This wall closes the back of a mains-powered battery tester, 3,000 of which are built a year, and must bond to its chassis within an earth path of 0.1 ohm. From the case's middle and underside, x to the right seen from the front, it lies on chassis flanges with M3 threads at x ±212.5, z 20 and 105; their inner edges are at x ±206.5. M3 screws rise through the floor, top at z 1.2, at x -120 and 174, 10 mm inside the outer face. Three M3 cover screws enter at x -180, 0 and 180, z 120.8, under a cover at z 130.8. It carries 80 mm fans at x -61 and 115, z 72, and a C14 inlet (27.5 x 32 mm, screws 40 mm apart) at x -180, z 36. RJ45 jacks, 15.3 x 13.5 mm, come through at x 37 and 58, z 16.35; a DE-9 port with jack posts sits behind it at x 5, z 15.85.

Everything that plugs in or blows out at the back passes this sheet. I make it from 1.2 mm DC01, turret punched, bent and powder coated. The coating is masked where serrated washers have to bite for the earth path.

The screws for cover, floor and inlet come from outside. So that no nut has to be held behind, each meets a drawn M3 collar with 2.3 mm of thread, 4.6 turns instead of the 2.4 that bare sheet gives. The fans are bolted right through, so they get plain 4.5 mm holes round a 76.4 mm opening.

The RJ45 windows are 0.5 mm larger all round than the jacks, which lets the panel slide over them once the board is fixed. A 32 x 10 mm slot passes the DE-9 shell and its jack posts.

A 16 mm flange below takes the floor screws, and one of 12 mm stiffens the top. Both are 411 mm long and pass between the chassis flanges with 1 mm to spare at each end.

CAD program (OpenSCAD, mm):

```openscad
// Rear panel.

$fn = 96;
eps = 0.01;

SIDES = [-1, 1];
SHEET = 1.2;  // chassis, cover, rear panel and inner walls
BEND = 1;  // inside radius
SHEET_R = SHEET + BEND;  // outside radii
FLANGE = 16;  // screwed flanges
FLANGE_HOLE = 10;  // from the outside of the bend
STIFFENER = 12;  // plain flanges
THREAD = 3;
COLLAR_H = 1.1;  // drawn and tapped collars
CLEAR_3 = 3.4;
CLEAR_4 = 4.5;
CASE_W = 445;
CASE_D = 380;
CASE_H = 132;
WALL_H = CASE_H - SHEET;
COVER_SCREW_X = [-180, 0, 180];
COVER_SCREW_Z = WALL_H - FLANGE_HOLE;
REAR_SCREW_Z = [20, 105];
REAR_FLOOR_SCREW_X = [-120, 174];
PITCH = 44;
CHANNEL_MID = 27;
BOARD_T = 1.6;
BANK_X = [for (side = SIDES) CHANNEL_MID + side * 2 * PITCH];
FAN_Z = 72;
FAN_P = 71.5;
FAN_BORE = 76.4;
FAN_SCREWS = [for (x = BANK_X, a = SIDES, b = SIDES) [x + a * FAN_P / 2, FAN_Z + b * FAN_P / 2]];
INLET_X = -180;  // IEC 60320 C14
INLET_Z = 36;
INLET_CUT = [27.5, 32];
INLET_CUT_R = 2;
INLET_SCREW_DX = 20;
CONTROL_BOARD_Z = 8;
CONTROL_BOARD_TOP = CONTROL_BOARD_Z + BOARD_T;
LINK_X = [for (dx = [10, 31]) CHANNEL_MID + dx];  // RJ45
LINK_W = 15.3;
LINK_H = 13.5;
SERIAL_X = CHANNEL_MID - 22;  // DE-9
SERIAL_H = 12.5;
SERIAL_CUT = [32, 10];

REAR_SCREWS = [for (side = SIDES, z = REAR_SCREW_Z) [side * (CASE_W / 2 - FLANGE_HOLE), z]];
REAR_FLOOR_SCREWS = [for (x = REAR_FLOOR_SCREW_X) [x, CASE_D - FLANGE_HOLE]];

between = CASE_W - 2 * (FLANGE + 1);

function arc(r, from, to, steps = 24) =
    [for (i = [0:steps])
        let (a = from + (to - from) * i / steps)
        [-SHEET_R + r * cos(a), SHEET_R + r * sin(a)]];

// A square bend and its flange, from the outside corner: the sheet runs up, the flange to the front.
module fold(leg, length) {
    rotate([90, 0, 90])
        linear_extrude(length, center = true)
            polygon(concat(
                [[-leg, SHEET], [-leg, 0]],
                arc(SHEET_R, -90, 0),
                [[0, SHEET_R + eps], [-SHEET, SHEET_R + eps]],
                arc(BEND, 0, -90)
            ));
}

// Places children on the outer faces, with z through the sheet.
module at_tapped_collars() {
    for (x = COVER_SCREW_X)
        translate([x, CASE_D, COVER_SCREW_Z]) rotate([90, 0, 0]) children();
    for (side = SIDES)
        translate([INLET_X + side * INLET_SCREW_DX, CASE_D, INLET_Z]) rotate([90, 0, 0]) children();
    for (p = REAR_FLOOR_SCREWS)
        translate([p[0], p[1], SHEET]) children();
}

module slot(size) {
    hull()
        for (side = SIDES)
            translate([side * (size[0] - size[1]) / 2, 0]) circle(d = size[1]);
}

module panel_outline() {
    difference() {
        translate([-CASE_W / 2, SHEET + SHEET_R])
            square([CASE_W, WALL_H - SHEET - 2 * SHEET_R]);
        for (x = BANK_X)
            translate([x, FAN_Z]) circle(d = FAN_BORE, $fn = 192);
        for (p = FAN_SCREWS)
            translate(p) circle(d = CLEAR_4);
        for (p = REAR_SCREWS)
            translate(p) circle(d = CLEAR_3);
        translate([INLET_X, INLET_Z])
            offset(r = INLET_CUT_R)
                square(INLET_CUT - 2 * [INLET_CUT_R, INLET_CUT_R], center = true);
        for (x = LINK_X)
            translate([x, CONTROL_BOARD_TOP + LINK_H / 2])
                square([LINK_W + 1, LINK_H + 1], center = true);
        translate([SERIAL_X, CONTROL_BOARD_TOP + SERIAL_H / 2])
            slot(SERIAL_CUT);
    }
}

difference() {
    union() {
        translate([0, CASE_D, 0])
            rotate([90, 0, 0])
                linear_extrude(SHEET) panel_outline();
        translate([0, CASE_D, SHEET]) fold(FLANGE, between);
        translate([0, CASE_D, WALL_H]) mirror([0, 0, 1]) fold(STIFFENER, between);
        at_tapped_collars()
            cylinder(h = SHEET + COLLAR_H, d = THREAD + SHEET);
    }
    at_tapped_collars()
        translate([0, 0, -eps])
            cylinder(h = SHEET + COLLAR_H + 2 * eps, d = THREAD);
}
```
